The upper half of a robot vacuum's floor head covers a 55 mm roller, 204 mm long and 209 mm over its end caps, and carries its drive; dry dust and hair, 3,000 a year. From the roller's axis at mid-length (x forward, y left, z up), the head trails on two 6×26 mm pins at (98, ±68, 6); 13×4 mm bearings start at y 110, 134.2 and −118, and the roller slides 9 mm toward −y to come off; a 36×57 mm motor, face at y 111, 13 mm spigot, M3 holes 12.5 mm above and below its axis, sits 52.1 mm from the axis, 45° up and forward, with 24 N of belt pull. The belt's large pulley, 40.3 mm across, turns on the roller's axis at y 120.7 to 129.3, with a 12 mm hub that starts at y 116.5; the belt's cover stands on the housing, held by a 2.9 mm screw from below at (−33, 125). A frame screws on from below at z 0, at (43, ±45), (43, ±104), (−12, 113.3) and (19, −129); a guard's two 16 mm latches enter at (−36, ±60), and air leaves at x 12 through a rubber collar of 35.3 mm bore, z 55 to 61.

One piece has to hold roller, motor and pivots in line, so it is an ABS injection moulding. It ends in a flat face at the roller's axis. The bearing seats are half round there, and the shafts drop in from below.

The chamber has a radius of 29.5 mm, which leaves 2 mm round the roller. The seat of the free bearing runs on by 9.5 mm, so that the roller can slide off its drive.

The motor's 13 mm spigot sits in a 13.1 mm hole of a bulkhead, which takes the 24 N of belt pull. Two ribs cut to the motor's round carry its body, and a gusset ties the bulkhead back to them.

Two channel-shaped arms, 12 mm wide, reach forward to the pins. The air pipe tapers from 37 to under 36 mm, so the rubber collar stretches onto it. Six bosses take the frame's screws, and two windows with a sloped entry take the latches.

CAD program (build123d, mm):

```python
"""Roller housing. The origin is on the floor under the robot's middle; the brief's datum, the roller's axis at mid-length, lies at (-132, 0, 26)."""

import math
from functools import cache
from build123d import *

SIDES = (1, -1)


def tan(degrees):
    return math.tan(math.radians(degrees))


def polar(radius, degrees, about=(0, 0)):
    return about[0] + radius * math.cos(math.radians(degrees)), about[1] + radius * math.sin(math.radians(degrees))


def both(points):
    """Points of the left side, and those of the right."""
    return [(p[0], side * p[1], *p[2:]) for side in SIDES for p in points]


WALL = 2.5
RIB = 1.8
DRAFT, RIB_DRAFT = 1, 0.6
MAIN_CORNER, CORNER, ROOT = 1.6, 1.2, 0.7  # radii in inside corners: between thick walls, between walls, and at the roots of ribs and bosses
BOSS, PILOT, CLEAR = 6.5, 2.3, 3.3  # for 2.9 thread-forming screws
PLATFORM = (89, 93)
MOTOR_D = 36
MOTOR_HOLES = 25
ROLLER_AT = (-132, 26)
ROLLER_BITE = 1.5
ROLLER_D = 2 * (ROLLER_AT[1] + ROLLER_BITE)
CHAMBER_R, CHAMBER_Y = ROLLER_D / 2 + 2, (-114.5, 105.5)  # longer on the right, where the roller slides off its drive shaft
MODULE_PLAN = (-173, -79, 143)
HEAD_PIVOT = (-34, 32)
ARM_Y = 68
ARM = 12
HEAD_PIN = (6, 26)
BELT_CENTRES = 52.1
BELT_ANGLE = 45
ROLLER_MOTOR_AT, ROLLER_MOTOR_Y, BELT_ROOM = polar(BELT_CENTRES, BELT_ANGLE, ROLLER_AT), 111, (117.5, 130.6)
BULKHEAD, MOTOR_SADDLES, MOTOR_PILOT = 3.6, (57.5, 86), 13.1  # thickness at its foot; y of the ribs in which the motor lies
SOLE_SCREWS = [*both([(-89, 45), (-89, 104)]), (-144, 113.3), (-113, -129)]
LATCH_AT = (-167.6, 60)
LATCH = (16, 1.6, 0.8)
BELT_COVER_SCREWS = [(-165, 125)]
DRIVE_BEARINGS, IDLE_BEARING, ROLLER_SLIDE = (110, 134.2), -118, 9
INLET_AT, DUCT = (-120, 0), 32
CUT, KEEP = Mode.SUBTRACT, Mode.INTERSECT
ALONG_X = Plane.YZ  # sketch in y, z
ALONG_Y = Plane(origin=(0, 0, 0), x_dir=(1, 0, 0), z_dir=(0, -1, 0))  # sketch in x, z; heights are -y


def oblong(x0, x1, y0, y1, r=0):
    return [(x0, y0, r), (x1, y0, r), (x1, y1, r), (x0, y1, r)]


def outline(corners, grow=0.0, height=0.0):
    """A closed wire through corners (x, y, radius), offset outward by grow."""
    spots = [Vector(x, y, height) for x, y, _ in corners]
    sense = math.copysign(1, sum(a.X * b.Y - b.X * a.Y for a, b in zip(spots, spots[1:] + spots[:1])))
    turns = []
    for k, (spot, (_, _, r)) in enumerate(zip(spots, corners)):
        come, go = (spot - spots[k - 1]).normalized(), (spots[(k + 1) % len(spots)] - spot).normalized()
        angle = math.atan2(come.cross(go).Z, come.dot(go))
        out = Vector(come.Y + go.Y, -come.X - go.X).normalized() * sense
        spot = spot + out * (grow / math.cos(angle / 2))
        convex = math.copysign(1, angle * sense)
        r = max(r + convex * grow, 0.3) if r else 0
        run = r * abs(math.tan(angle / 2))
        turns.append((spot - come * run, spot - out * (convex * r * (1 / math.cos(angle / 2) - 1)), spot + go * run, r))
    edges = []
    for (a, mid, b, r), after in zip(turns, turns[1:] + turns[:1]):
        edges += [Edge.make_three_point_arc(a, mid, b)] if r else []
        edges.append(Edge.make_line(b, after[0]))
    return Wire(edges)


def stack(corners, levels, on=Plane.XY):
    """An outline carried through levels (height, offset): drafts, chamfers and steps."""
    return Solid.make_loft([on * outline(corners, grow, height) for height, grow in levels], ruled=True)


def pad(corners, start, end, draft=DRAFT, grow=0.0, on=Plane.XY):
    """An outline extruded from start to end; it narrows toward end by the draft."""
    if not draft:
        return Solid.extrude(Face(on * outline(corners, grow, start)), on.z_dir * (end - start))
    return stack(corners, [(start, grow), (end, grow - abs(end - start) * tan(draft))], on)


def box(x0, x1, y0, y1, z0, z1):
    return pad(oblong(x0, x1, y0, y1), z0, z1, 0)


def turned(profile, at=(0, 0), on=Plane.XY):
    """A profile of (radius, height) revolved about the plane's normal through at."""
    face = Face(Wire.make_polygon([(r, 0, h) for r, h in profile]))
    return on * (Pos(*at[:2]) * Solid.revolve(face, 360, Axis.Z))


def post(at, d, start, end, draft=DRAFT, on=Plane.XY):
    """A round boss or hole, d across at start; it narrows toward end by the draft."""
    return turned([(0, start), (d / 2, start), (d / 2 - abs(end - start) * tan(draft), end), (0, end)], at, on)


def rod(at, d, start, end, on=Plane.XY):
    return post(at, d, start, end, 0, on)


def rib(a, b, root, tip, thick=RIB, on=Plane.XY):
    """A drafted rib from point a to point b that stands on root and ends at tip."""
    across = Vector(a[1] - b[1], b[0] - a[0]).normalized() * (thick / 2)
    return pad([(p[0] + s * across.X, p[1] + s * across.Y, 0) for p, s in ((a, 1), (b, 1), (b, -1), (a, -1))], root, tip, RIB_DRAFT, on=on)


def boss(at, root, tip, d=BOSS, on=Plane.XY):
    """A screw boss, d across at its tip."""
    return post(at, d, tip, root, -RIB_DRAFT, on)


def pilot(at, mouth, floor, d=PILOT, on=Plane.XY):
    """The hole in which a screw forms its thread."""
    return post(at, d + 0.05, mouth + math.copysign(0.01, mouth - floor), floor, RIB_DRAFT, on)


def left_to_right(shape):
    return shape.mirror(Plane.XZ)


def inside_corners(part):
    """The edges in which two faces of a part meet in a sharp inside corner."""
    seen, found = {}, ShapeList()
    for face, edge in ((face, edge) for face in part.faces() for edge in face.edges()):
        if (first := seen.setdefault(edge, face)) is not face:
            a, b = first.normal_at(edge @ 0.5), face.normal_at(edge @ 0.5)
            found += [edge] * (a.get_angle(b) > 40 and a.cross(b).dot(edge % 0.5) > 0)
    return found


def blend(body, features, radius=ROOT, foot=None):
    """Adds features to a body, and rounds the inside corners that they make with it. With a foot, the rounds start at that height and run on up the walls they meet."""
    add(features)
    corners = inside_corners(body.part) if foot is None else inside_corners(body.part).filter_by_position(Axis.Z, foot - 0.01, foot + 0.01)
    fillet([edge for edge in corners if any(feature.distance_to(edge @ 0.5) < 1e-3 for feature in features)], radius)


def domed(shape, radius, along=(0, 0, 1)):
    """A shape with the edges of its far end rounded."""
    return shape.fillet(radius, shape.faces().sort_by(Axis((0, 0, 0), along))[-1].edges())


def across(profile, y0, y1):
    """A side profile (x, z, radius) extruded from y0 to y1."""
    return pad(profile, -y0, -y1, 0, on=ALONG_Y)


def motor_screws(at, angle):
    return [polar(way * MOTOR_HOLES / 2, angle, at) for way in SIDES]


def chamber(grow=0.0):
    """The room in which the roller turns, above its axis."""
    (x, z), r = ROLLER_AT, CHAMBER_R
    section = [(x - r - 0.8, z - 4, 0), (x + r + 0.8, z - 4, 0), (x + r, z + r, r - 1), (x - r, z + r, r - 1)]
    return pad(section, -125, 125, 0, grow, ALONG_Y) & pad(oblong(x - 45, x + 45, *CHAMBER_Y), z - 3, 70, grow=grow)


def module_plan():
    return oblong(*MODULE_PLAN[:2], -MODULE_PLAN[2], MODULE_PLAN[2], 16)


def drive_nests():
    """The seats of the drive shaft's two 695 bearings, and its way between them."""
    inner, outer = DRIVE_BEARINGS
    steps = [(5, CHAMBER_Y[1] - 2, inner), (6.5, inner, inner + 4.1), (5, inner + 4.1, BELT_ROOM[0]), (3.4, BELT_ROOM[0], outer - 1.6), (5, outer - 1.6, outer), (6.5, outer, outer + 4.1), (5, outer + 4.1, outer + 4.6)]
    return turned([(0, -steps[0][1]), *((r, -y) for r, *ends in steps for y in ends), (0, -steps[-1][2])], ROLLER_AT, ALONG_Y)


def idle_nest(length):
    """The seat of the 695 bearing on the roller's free end."""
    y = -IDLE_BEARING
    return turned([(0, y - 6), (5, y - 6), (5, y), (6.5, y), (6.5, y + length), (5, y + length), (5, y + length + 0.5), (0, y + length + 0.5)], ROLLER_AT, ALONG_Y)


def drive_blocks():
    """The y from and to which the blocks round the drive shaft's bearings reach."""
    return (DRIVE_BEARINGS[0] - 2.5, DRIVE_BEARINGS[0] + 6.1), (DRIVE_BEARINGS[1] - 1.3, DRIVE_BEARINGS[1] + 6.3)


def head_arm(y):
    """A channel from the roller's chamber to the eye of its pivot."""
    (x, z), foot, root = HEAD_PIVOT, ROLLER_AT[1], ROLLER_AT[0] + 20
    with BuildPart() as arm:
        add(across([(root, foot, 0), (x + ARM / 2 + 0.1, foot, 0), (x + ARM / 2, z + ARM / 2, ARM / 2 - 0.1), (root, z + ARM / 2, 0)], y - ARM, y + ARM))
        add(pad(oblong(root - 5, x + ARM, y - ARM / 2, y + ARM / 2), foot, z + ARM, RIB_DRAFT), mode=KEEP)
        add(domed(pad(oblong(root - 5, x - ARM / 2, y - ARM / 2 + WALL, y + ARM / 2 - WALL, MAIN_CORNER), foot + WALL + 0.3, z + ARM, -RIB_DRAFT), CORNER, (0, 0, -1)), mode=CUT)
    return arm.part


def belt_case():
    """The outline of the belt's cover, in x, z."""
    (x, z), (mx, mz) = ROLLER_AT, ROLLER_MOTOR_AT
    return [(x - 26, z - 2, 0), (MODULE_PLAN[1] - 4, z - 2, 0), (MODULE_PLAN[1] - 5, mz + 19, 7), (mx - 10, mz + 19, 10), (x - 25, z + 20, 16)]


def bulkhead_slab(grow=0.0):
    return pad(oblong(-200, -50, ROLLER_MOTOR_Y, ROLLER_MOTOR_Y + BULKHEAD), ROLLER_AT[1], 90, RIB_DRAFT, grow)


def motor_cradle():
    """The bulkhead that carries the motor and shuts the belt's case, the ribs that tie it to the chamber, and the trough in which the motor lies."""
    (x, z), (mx, mz), y = ROLLER_AT, ROLLER_MOTOR_AT, ROLLER_MOTOR_Y
    rear, front, tail = mx - MOTOR_D / 2 - 1.8, MODULE_PLAN[1] - 2.6, MOTOR_SADDLES[0]
    side = [(cx + 3.5 * (cx > mx), max(cz, z + 1), r) for cx, cz, r in belt_case()]
    gusset = pad([(y + 1, z + 1, 0), (y + 1, mz + 10, 0), (y - 8, mz + 10, 0), (tail, mz - 6, 0), (tail, z + 1, 0)], rear - 3, rear + 3, 0, on=ALONG_X)
    with BuildPart() as cradle:
        add([rib((rear, at), (front + 1, at), z + 1, mz - 7, 2.4) for at in MOTOR_SADDLES] + [rib((front, tail - 1), (front, y + 1), z + 1, mz - 13.5, 2.6)])
        add(rod(ROLLER_MOTOR_AT, MOTOR_D + 0.1, -y - 2, -40, ALONG_Y), mode=CUT)
        add([across(side, y - 2, y + 6) & bulkhead_slab(), gusset & rib((rear, tail), (rear, y + 1), z, mz + 13, 2.8)])
        add([rib((at, CHAMBER_Y[1] + 0.5), (at, y + 1), z + 1, top, 2.4) for at, top in ((x - 18, z + 23), (x, z + 31), (mx - 8, z + 12))])
        # three lands without draft hold the motor square
        add([box(mx + at - 1.5, mx + at + 1.5, y, y + 1.5, z + 1, mz + top) for at, top in ((-12, 10), (0, 17), (11, 10))])
    return cradle.part


@cache
def roller_housing_blank():
    x, z = ROLLER_AT
    arch = across([(x - 9.6, z, 0), (x + 9.6, z, 0), (x + 9.4, z + 9.5, 8), (x - 9.4, z + 9.5, 8)], -150, 150)
    with BuildPart() as housing:
        add(pad(module_plan(), z, z + WALL, 3))
        blend(housing, [chamber(WALL) - box(-200, 0, -150, 150, 0, z)], CORNER)
        blend(housing, [post(INLET_AT, DUCT + 5.3, z, PLATFORM[1] + 12, RIB_DRAFT)], CORNER)
        inner, outer, idle = (arch & pad(oblong(x - 12, x + 12, *ends), z, z + 10) for ends in (*drive_blocks(), (IDLE_BEARING - ROLLER_SLIDE - 7.5, CHAMBER_Y[0] - 1)))
        blend(housing, [idle])
        blend(housing, [head_arm(ARM_Y), head_arm(-ARM_Y)], ROOT, z + WALL)
        blend(housing, [boss(at, z + 1, z + 10) for at in SOLE_SCREWS])
        add([inner, outer, motor_cradle()])
        # rounds at the feet of the cradle's walls, in its trough, and on the ribs behind the bulkhead
        corners = inside_corners(housing.part).filter_by(lambda edge: edge.length > 10).filter_by_position(Axis.Y, MOTOR_SADDLES[0] - 5, BELT_ROOM[0])
        feet = corners.filter_by(lambda edge: edge.length > 22).filter_by_position(Axis.Z, z, z + 3).filter_by_position(Axis.X, x, MODULE_PLAN[1] - 2)
        trough = corners.filter_by_position(Axis.Y, 0, CHAMBER_Y[1] - 5).filter_by_position(Axis.X, x, x + CHAMBER_R + 5).filter_by_position(Axis.Z, z + 4, z + 40)
        ribs = corners.filter_by(lambda edge: edge.length > 15).filter_by_position(Axis.Y, CHAMBER_Y[1], ROLLER_MOTOR_Y + 1).filter_by_position(Axis.X, x - 25, x + 20)
        fillet(feet + trough + ribs, ROOT)
        room = chamber()
        add([room.fillet(CORNER, [edge for edge in room.edges() if edge.bounding_box().size.Y < 2 and edge.center().Z > z - 2]), post(INLET_AT, DUCT + 0.9, z - 1, PLATFORM[1] + 13, RIB_DRAFT), drive_nests(), idle_nest(ROLLER_SLIDE + 4.5)], mode=CUT)
        add(pad(oblong(x - 21, MODULE_PLAN[1] - 8, BELT_ROOM[0] - 1.2, BELT_ROOM[1], 2), z - 1, z + 4), mode=CUT)
        # windows for the guard's latches, with a lead-in below
        rear, front = LATCH_AT[0] - LATCH[1] / 2 - 0.2, x - CHAMBER_R - WALL - 0.9
        add([across([(rear - 1.7, z - 0.5, 0), (front, z - 0.5, 0), (front - 0.1, z + WALL + 0.5, 0), (rear, z + WALL + 0.5, 0), (rear - 0.05, z + WALL - 0.6, 0)], y - LATCH[0] / 2 - 0.4, y + LATCH[0] / 2 + 0.4)
             for _, y in both([LATCH_AT])], mode=CUT)
        add([pilot(at, z, z + 8) for at in SOLE_SCREWS] + [rod(at, CLEAR, z - 1, z + 4) for at in BELT_COVER_SCREWS], mode=CUT)
    return housing.part


def roller_motor_holes():
    """The pilot that takes the belt's pull, and the screws' holes with their spot faces."""
    y, seat = ROLLER_MOTOR_Y, ROLLER_MOTOR_Y + 3
    stepped = [(0, 0.5 - y), (CLEAR / 2, 0.5 - y), (CLEAR / 2, -seat), (3.7, -seat), (3.8, -seat - 1), (0, -seat - 1)]
    return [rod(ROLLER_MOTOR_AT, MOTOR_PILOT, 0.5 - y, -seat - 1, ALONG_Y), *(turned(stepped, at, ALONG_Y) for at in motor_screws(ROLLER_MOTOR_AT, 90))]


def head_pin_hole():
    return rod(HEAD_PIVOT, HEAD_PIN[0] - 0.08, ARM - ARM_Y, -ARM - ARM_Y, ALONG_Y)


with BuildPart() as housing:
    add(roller_housing_blank())
    add([*roller_motor_holes(), head_pin_hole(), left_to_right(head_pin_hole())], mode=CUT)

result = housing.part
```
